The user holds a 32 A plug by this part, which also covers the terminals and carries the cable gland. Sizes are in mm from the joint with the front body; the lug is on top.

- Front body: a bayonet rib, 64.4 across, from 4.1 to 6.6, closed by a 45° turn. It accepts claws that end at 45-67° and 112-140° either side of the top; on the latch's side it also lets a catch through, which ends at 140-151°. An O-ring, 57 x 2, sits at 11.4 on a 57.2 groove floor.
- A latch at the bottom, 28 from the axis, ends 15.8 to one side. It must stop the turn; only a 3 mm screwdriver may reach it.
- Terminals, inside the grip: 53 across their screw heads, which go back to 26.5.
- Socket lid: hooks behind a lug 5 wide, its top 45.5 from the axis, at about 47, with 150 N.
- Gland, for cables of 11.5 to 21: seal flange 42 across, seated at 69.5; a keyed clamp from 71.9; a cap on M50 x 2, stopping at 80.5, with ratchet pawls.
- Outdoors, IP44; 200,000 a year.

The lug decides the material. It is a slender open frame with 2.4 mm bars and takes 150 N, so the whole part is moulded in glass-filled PA6 V0. The lug's ramp lifts the lid's hook, and its back leans 1.3 mm so that a pull draws the hook inward.

Four claws reach in to a radius of 30.9 mm and overlap the rib by 1.3 mm. Ramps on their ends draw the joint together. Two windows let the mould form their backs; the O-ring lies behind these, in a 60.6 mm bore with a lead-in of about 15°. One claw continues into a catch for the latch, and a 3.4 x 2 mm slot admits the screwdriver.

The grip is 59 mm across and about 60 mm long. Its bore narrows toward the neck, so the core draws forward. In the neck, a ledge carries the seal, and a 2 mm drain lets water out behind it. One set of 36 saw teeth keys the clamp and serves the cap's pawls.

The model, in FreeCAD:

```python
"""Housing, built about z, which runs from the joint to the cable end; x points up."""

import FreeCAD as App
import Part
from FreeCAD import Vector
from math import cos, hypot, radians, sin, sqrt, tan

WALL = 2.5
EDGE_R = 0.4
CORNER_R = 0.7
PLAY = 0.2
DRAFT = 0.6
SLOPE, DEEP_SLOPE = tan(radians(DRAFT)), tan(radians(1.1))
COLLAR_R = 34.5
UPPER_CLAW = (45, 67)
LOWER_CLAW = (112, 140)
CATCH_TO = 151
NEAR_CLAWS = [(-end, -start) for start, end in (UPPER_CLAW, LOWER_CLAW)]
CLAW_R = 30.9
CLAW_L = 4
BELL_BORE_R = 32.4
RAMP_L = 2.5
RAMP_H = 0.6
SPIGOT_L = 14
RIB_TO = 6.6
SEAL_BORE_R = 30.3
LEAD_FROM, LEAD_TO = RIB_TO + PLAY, 9  # the ring passes clear of the claws and meets a 15 degree lead-in
LATCH_R = 28
NOSE_FROM = 12
NOSE_TO = 15.8
RELEASE_W = 3.4
RELEASE_H = 2
BELL_L, FLARE_TO, GRIP_R, GRIP_TO, GRIP_EDGE_R, NECK_R = 8.5, 20.2, 29.5, 80.5, 1.2, 23.5
LUG_W, LUG_TOP, LUG_FROM, LUG_TO = 5, 45.5, 31.5, 46.5
LUG_LEAN, LUG_BAR, LUG_ARC_R = 1.3, 2.4, 27
GRIP_BORE_R, NECK_BORE_R, SEAL_AT, LEDGE_R, DRAIN_D, DRAIN_AT = 27.5, 20.8, 69.5, 12, 2, 83
THREAD_D = 50
THREAD_FROM = 92.5
NECK_TO = 100.5
RATCHET_TEETH, RATCHET_R, RATCHET_DEPTH = 36, 21.7, 0.8
RATCHET_FLANK = 1.6  # degrees; the steep flank rises at 53, so a firm hand can undo the cap
FLANGE_T = 2
BEAD_R = 1
SEAL_SQUEEZE = 0.6
CLAMP_AT = SEAL_AT + BEAD_R + FLANGE_T - SEAL_SQUEEZE  # drawn squeezed
ORIGIN, UP = Vector(0, 0, 0), Vector(0, 0, 1)


def polar(r, angle):
    return r * cos(radians(angle)), r * sin(radians(angle))


def polyline(*points):
    """Straight lines through these (x, z)."""
    return Part.makePolygon([Vector(x, 0, z) for x, z in points])


def tangent_arc(start, end, tangent):
    """An arc between two (x, z) that sets out along the tangent."""
    start, end, tangent = [Vector(x, 0, z) for x, z in (start, end, tangent)]
    chord = end - start
    halfway = tangent.normalize() + Vector(chord).normalize()
    middle = start + halfway * (chord.Length / halfway.Length ** 2)
    return Part.Arc(start, middle, end).toShape()


def rims(part, *places):
    """The round edges at these (radius, height)."""
    return [edge for edge in part.Edges if isinstance(edge.Curve, Part.Circle) for r, z in places
            if abs(edge.Curve.Radius - r) + abs(edge.Curve.Center.z - z) < 1e-3]


def block(x0, x1, y0, y1, z0, z1):
    return Part.makeBox(x1 - x0, y1 - y0, z1 - z0, Vector(x0, y0, z0))


def sector(r0, r1, z0, z1, start, end):
    outline = polyline((r0, z0), (r1, z0), (r1, z1), (r0, z1), (r0, z0))
    return Part.Face(outline).revolve(ORIGIN, UP, end - start).rotated(ORIGIN, UP, start)


def claw_xs(start, end, side=1):
    """The x of a claw's inner and outer edge, on the far (1) or near (-1) side."""
    return [x for r in (CLAW_R - PLAY, BELL_BORE_R + PLAY) for x, y in (polar(r, a) for a in range(start, end + 1)) if y * side > 0]


def retaining_lug():
    """The open lug that the hook of an IEC 60309-2 socket lid drops behind."""
    foot, back = GRIP_R - 1, LUG_TO + LUG_LEAN
    root = foot + EDGE_R
    inner_r = LUG_ARC_R - LUG_BAR

    # Centre of the ramp's arc, which bulges away from the bar at the back
    ramp_top, ramp_foot = Vector(LUG_TOP, 0, back - LUG_BAR), Vector(foot, 0, LUG_FROM)
    half = (ramp_foot - ramp_top) * 0.5
    bulge = Vector(-half.z, 0, half.x).normalize()
    centre = ramp_top + half - bulge * sqrt(LUG_ARC_R ** 2 - half.Length ** 2)

    def on_arc(r, x):
        return Vector(x, 0, centre.z - sqrt(r ** 2 - (x - centre.x) ** 2))

    # The opening ends where the inner faces of the ramp and the bar meet
    corner = Vector(LUG_TOP, 0, back)
    along = Vector(LUG_TOP - foot + LUG_BAR, 0, LUG_LEAN).normalize()
    down = Vector(along.z, 0, -along.x)
    depth = (corner - centre).dot(down) + LUG_BAR
    notch = centre + down * depth + along * sqrt(inner_r ** 2 - depth ** 2)

    outer = Part.Arc(on_arc(LUG_ARC_R, root), on_arc(LUG_ARC_R, (root + LUG_TOP) / 2), ramp_top).toShape()
    bar = Part.makePolygon([ramp_top, corner, corner - along * ((LUG_TOP - root) / along.x),
                            notch - along * ((notch.x - root) / along.x), notch])
    inner = Part.Arc(notch, on_arc(inner_r, (root + notch.x) / 2), on_arc(inner_r, root)).toShape()
    end = Part.LineSegment(on_arc(inner_r, root), on_arc(LUG_ARC_R, root)).toShape()
    outline = Part.Face(Part.Wire([outer, *bar.Edges, inner, end]))
    lug = outline.translated(Vector(0, -LUG_W / 2, 0)).extrude(Vector(0, LUG_W, 0))
    return lug.makeFillet(EDGE_R, [edge for edge in lug.Edges if edge.CenterOfMass.x > GRIP_R])


def claw_backs():
    """Room behind the claws, with the ramps that draw the halves together; it runs out through two windows on the far side."""
    foot, top = CLAW_L - RAMP_H, LEAD_FROM
    room = Part.makeCone(BELL_BORE_R + top * SLOPE, BELL_BORE_R, top)
    room = room.fuse(block(-COLLAR_R, COLLAR_R, 0, COLLAR_R, 0, top))
    spans = []
    for xs in (claw_xs(*UPPER_CLAW), claw_xs(*LOWER_CLAW)):
        x0, x1 = min(xs), max(xs)
        outline = polyline((x0, foot), (x0 + RAMP_L, CLAW_L), (x1 - RAMP_L, CLAW_L), (x1, foot), (x1, top), (x0, top), (x0, foot))
        outline.translate(Vector(0, -COLLAR_R, 0))
        spans.append(Part.Face(outline).extrude(Vector(0, 2 * COLLAR_R, 0)))
    return room.common(Part.makeCompound(spans))


def saw_teeth(r):
    """Corners of the ratchet's teeth, which reach out to r: inner, outer, inner and so on, the gentle flank first."""
    step = 360 / RATCHET_TEETH
    return [corner for k in range(RATCHET_TEETH)
            for corner in (polar(r - RATCHET_DEPTH, (k - 0.5) * step), polar(r, (k + 0.5) * step - RATCHET_FLANK))]


shoulder, ledge = GRIP_TO - WALL, SEAL_AT - WALL
corners = [(NECK_R, shoulder), (GRIP_BORE_R - (shoulder - FLARE_TO) * DEEP_SLOPE, shoulder)]

# Bell, grip and neck; the neck goes on inside and ends in a ledge for the seal
flare = [(COLLAR_R, BELL_L), (GRIP_R, FLARE_TO)]
throat = [(SEAL_BORE_R - PLAY / 4, SPIGOT_L + PLAY), (GRIP_BORE_R, FLARE_TO - 1)]
bell = polyline(throat[0], (SEAL_BORE_R, LEAD_TO), (CLAW_R, LEAD_FROM), (BELL_BORE_R, LEAD_FROM),
                (BELL_BORE_R + LEAD_FROM * SLOPE, 0), (COLLAR_R, 0), flare[0])
neck = polyline(flare[1], (GRIP_R, GRIP_TO), (NECK_R, GRIP_TO), (NECK_R, THREAD_FROM - 1), (THREAD_D / 2, THREAD_FROM),
                (THREAD_D / 2, NECK_TO), (NECK_R - 1, NECK_TO), (NECK_BORE_R, NECK_TO - WALL), (NECK_BORE_R, SEAL_AT),
                (LEDGE_R, SEAL_AT), (LEDGE_R, ledge), (NECK_R - PLAY, ledge), *corners, throat[1])
profile = Part.Wire([*bell.Edges, tangent_arc(*flare, (0, 1)), *neck.Edges, tangent_arc(*throat, (-0.3, 1))])
housing = Part.Face(profile).revolve(ORIGIN, UP, 360)
housing = housing.makeFillet(GRIP_EDGE_R, rims(housing, (GRIP_R, FLARE_TO), (GRIP_R, GRIP_TO), (NECK_R, GRIP_TO)))
housing = housing.makeFillet(CORNER_R, rims(housing, *corners))
housing = housing.fuse(retaining_lug())
lug_roots = [edge for edge in housing.Edges if edge.Length < LUG_W
             and all(abs(hypot(v.X, v.Y) - GRIP_R) < 1e-3 for v in edge.Vertexes)]
housing = housing.makeFillet(EDGE_R, lug_roots)

# Four bayonet claws, moulded through two windows; one ends in the catch that the latch rises behind
claws = [sector(CLAW_R, COLLAR_R - 1, 0, CLAW_L, *span) for span in (UPPER_CLAW, LOWER_CLAW, *NEAR_CLAWS)]
catch = sector(CLAW_R, COLLAR_R - 1, 0, LEAD_FROM, LOWER_CLAW[1], CATCH_TO)
catch = catch.cut(block(-COLLAR_R, 0, 0, NOSE_TO + PLAY, 0, LEAD_FROM))
housing = housing.multiFuse([*claws, catch]).removeSplitter()
housing = housing.cut(claw_backs())

# A slot that lets only a 3 mm screwdriver reach the latch, and a drain behind the seal
housing = housing.cut(block(-COLLAR_R, -LATCH_R, NOSE_FROM, NOSE_FROM + RELEASE_W, 0, RELEASE_H))
housing = housing.cut(Part.makeCylinder(DRAIN_D / 2, 2 * WALL, Vector(0, NECK_R, DRAIN_AT), Vector(0, -1, 0)))

# Ratchet teeth for the cap; they also key the cable clamp, and their ends limit the seal's squeeze
sections = []
for z in (CLAMP_AT, NECK_TO):
    teeth = [Vector(x, y, z) for x, y in saw_teeth(RATCHET_R + (z - CLAMP_AT) * DEEP_SLOPE)]
    sections.append(Part.makePolygon(teeth + teeth[:1]))
housing = housing.cut(Part.makeLoft(sections, True, True))

result = housing
Part.show(result)
```
